This tube joins the eyepiece end of a surveying telescope to its optical block and keeps every lens on one axis. Distances run toward the eye from the tilt axis.

- Block: face at 8 mm, with an M24 x 1 thread going in.
- Focus lens slide: 18 mm bore. Its 3 mm pin points sideways and moves 6.5 mm each way from 24 mm; it must be stopped at both ends.
- A nut, 26 mm bore, slides on the outside and takes the pin.
- Focus ring: turns on the outside by hand, greased. It reaches from 12.05 to 69.95 mm; its 26 mm bore begins at 41.5 mm.
- Erecting prism: 19.2 mm mount, from 37.8 to 55.8 mm.
- Reticle cell: 17.6 mm, from 56.3 to 61.3 mm, adjustable by 0.8 mm in all directions.
- Eyepiece mount: M20 x 0.75, screwed in 4.8 mm; its flange meets the tube's end at 70 mm.

1,000 a year, −20 to +50 °C.

Everything here slides, turns or sits on one axis, so I turn the tube from brass, which runs well under grease. The bores narrow from the eye's end: M20 x 0.75 thread, 19.25 mm for prism and reticle, 18 mm for the slide. All are cut from that end in one chucking and so share an axis.

Outside, the barrel is 25.96 mm, 0.04 mm under the bores of ring and nut. A 34 mm collar seats against the block at 8 mm and ends at 12 mm; between it and the eyepiece mount's flange the focus ring has 0.1 mm of end play.

The pin's slot is 3.1 mm wide and 16.1 mm long: 13 mm of travel, the pin itself and 0.1 mm. Its ends are the stops, so none need adding.

Four M2.5 holes at 58.8 mm take set screws for the reticle cell, which has 0.8 mm of room all round. The focus ring covers them afterwards.

The model, in CadQuery:

```python
"""Focus tube."""

import cadquery as cq

UP = (0, 0, 1)
RIGHT = (1, 0, 0)
FINE = 0.75  # pitch of the instrument's fine threads
SLIP = 0.04
PIN_D = 3
BLOCK_Y = (-34, 8)
FOCUS_THREAD_D, FOCUS_TUBE_D, FOCUS_BORE, FOCUS_END, FOCUS_PIN_Y, FOCUS_TRAVEL = 24, 26, 18, 70, 24, 6.5
FOCUS_NUT_D = 32
MOUNT_THREAD_D = 20
PRISM_SEAT_D = MOUNT_THREAD_D - FINE
PRISM_Y = (37.8, 55.8)
RETICLE_CELL_Y = (56.3, 61.3)
RETICLE_SCREW_D = 2.5


def focus_tube_blank():
    """z runs toward the eye, from the tilt axis. The focus ring's long journal is sealed by its grease."""
    face = BLOCK_Y[1]
    start = face - 8
    thread, relief, flange = FOCUS_THREAD_D / 2, FOCUS_THREAD_D / 2 - 0.8, FOCUS_NUT_D / 2 + 1
    journal = (FOCUS_TUBE_D - SLIP) / 2
    bore, seat, mount = FOCUS_BORE / 2, PRISM_SEAT_D / 2, MOUNT_THREAD_D / 2
    edge = 0.2
    seat_edge = 0.45 * (mount - seat)
    outside = [
        (thread - edge, start), (thread, start + edge),
        (thread, face - 1.5 - edge), (thread - edge, face - 1.5),
        (relief, face - 1.5), (relief, face),
        (flange - edge, face), (flange, face + edge),
        (flange, face + 4 - edge), (flange - edge, face + 4),
        (journal, face + 4),
        (journal, FOCUS_END - edge), (journal - edge, FOCUS_END),
    ]
    inside = [
        (mount + edge, FOCUS_END), (mount, FOCUS_END - edge),
        (mount, FOCUS_END - 6),
        (seat + seat_edge, FOCUS_END - 6), (seat, FOCUS_END - 6 - seat_edge),
        (seat, PRISM_Y[0]),
        (bore + edge, PRISM_Y[0]), (bore, PRISM_Y[0] - edge),
        (bore, start + edge), (bore + edge, start),
    ]
    return cq.Workplane("XZ").polyline(outside + inside).close().revolve(360, (0, 0), (0, 1))


PIN_SLOT = (2 * FOCUS_TRAVEL + PIN_D + 0.1, PIN_D + 0.1)

pin_slot = (
    cq.Workplane(cq.Plane(origin=(FOCUS_BORE / 2 - 1, 0, FOCUS_PIN_Y), xDir=UP, normal=RIGHT))
    .slot2D(*PIN_SLOT)
    .extrude(6)
)
tube = focus_tube_blank().cut(pin_slot)

# Four tapped holes through the wall of the tube
for plane in ("XZ", "YZ"):
    tube = tube.cut(
        cq.Workplane(plane, origin=(0, 0, sum(RETICLE_CELL_Y) / 2))
        .circle(RETICLE_SCREW_D / 2)
        .extrude(FOCUS_TUBE_D / 2 + 0.4, both=True)
    )

result = tube
```
